- 100,000 a year, for the gear train that makes a toy dog sit and stand.
- Takes the drive from a worm and passes it to the next gear. Thirty turns of the worm make one turn here; the next gear turns 3.6 times slower.
- Datum: this part's axis, and the worm's middle plane as z = 0.
- Worm: nylon, single start, module 0.5, 5 mm pitch diameter, 10.19 mm away.
- Next gear: 36 teeth, module 0.5, from z = 3.8 to 7.5, with its axis 11.69 mm away.
- Turns on a fixed 2 mm steel pin between faces at z = -1.7 and 8.1.
- Worst load: 12.7 N at the teeth of the next gear, when a leg is forced. Greased.

The two ratios fix the teeth: 30 for the worm and 36 / 3.6 = 10 for the next gear. Both go into one acetal moulding, so no joint has to carry torque between them.

- **Wheel:** 3 mm wide and centred on the worm. Its teeth are straight, so it leaves the mould without turning; the contact patch is small, but so is the load there.
- **Pinion:** ten teeth would be thin at the root, so the profile is shifted outward by 0.15 mm. That leaves 0.95 mm of wall over the bore. It meshes over 3.7 mm: 12.7 / (3.7 × 0.5 × 0.25) = 27 MPa at the root, which acetal bears.
- **Length:** the pinion runs 0.4 mm past its partner. At 9.4 mm overall, the part has 0.4 mm of end play.
- **Bore:** 2.15 mm, free on the pin, with a lead-in at the wheel's end.

CAD program (FreeCAD, mm):

```python
"""Hip worm gear."""

import math
import FreeCAD as App
import Part
from FreeCAD import Vector

PIN_RUN = 2.15
MODULE = 0.5
BACKLASH = 0.1
PINION_TEETH = 10
PINION_SHIFT = 0.3
HIP_WORM_TEETH = 30
MIDDLE_X = (3.8, 7.5, 14)


def sin(angle):
    return math.sin(math.radians(angle))


def cos(angle):
    return math.cos(math.radians(angle))


def tan(angle):
    return math.tan(math.radians(angle))


def toward(at, far, angle):
    return at[0] + far * cos(angle), at[1] + far * sin(angle)


def tooth_edges(teeth, module, z):
    """Involute teeth at 20 degrees, the first on +x: for each its edges and then the root after it. The pinions' are shifted outward, and topped."""
    pitch, shift = module * teeth / 2, module * PINION_SHIFT * (teeth == PINION_TEETH)
    base, root, tip = pitch * cos(20), pitch - 1.25 * module + shift, pitch + module + shift * 2 / 3

    def involute(r):
        a = math.acos(min(base / r, 1))
        return math.degrees(math.tan(a) - a)

    def half(r):
        return 90 / teeth - math.degrees((BACKLASH / 4 - shift * tan(20)) / pitch) + involute(pitch) - involute(r)

    for k in range(teeth):
        def at(r, side, step=0):
            return Vector(*toward((0, 0), r, (k + step) * 360 / teeth + side * half(r)), z)

        middle = (base + tip) / 2
        yield [
            Part.LineSegment(at(root, -1), at(base, -1)).toShape(),
            Part.Arc(at(base, -1), at(middle, -1), at(tip, -1)).toShape(),
            Part.LineSegment(at(tip, -1), at(tip, 1)).toShape(),
            Part.Arc(at(tip, 1), at(middle, 1), at(base, 1)).toShape(),
            Part.LineSegment(at(base, 1), at(root, 1)).toShape(),
            Part.LineSegment(at(root, 1), at(root, -1, 1)).toShape(),
        ]


def gear(teeth, start, end, module=MODULE):
    outline = Part.Wire([edge for tooth in tooth_edges(teeth, module, start) for edge in tooth])
    return Part.Face(outline).extrude(Vector(0, 0, end - start))


def pin_bore(mouth, end, deep=0.3):
    """A gear's bore, with a lead-in where it goes onto its pin."""
    bore = Part.makeCylinder(PIN_RUN / 2, end - mouth + 2, Vector(0, 0, mouth - 1))
    lead_in = Part.makeCone(PIN_RUN / 2 + deep + 0.1, PIN_RUN / 2 - 0.1, deep + 0.2, Vector(0, 0, mouth - 0.1))
    return bore.fuse(lead_in)


wheel = gear(HIP_WORM_TEETH, -1.5, 1.5).fuse(gear(PINION_TEETH, 1.5, MIDDLE_X[1] + 0.4))
wheel = wheel.cut(pin_bore(-1.5, MIDDLE_X[1])).removeSplitter()

result = wheel
Part.show(result)
```
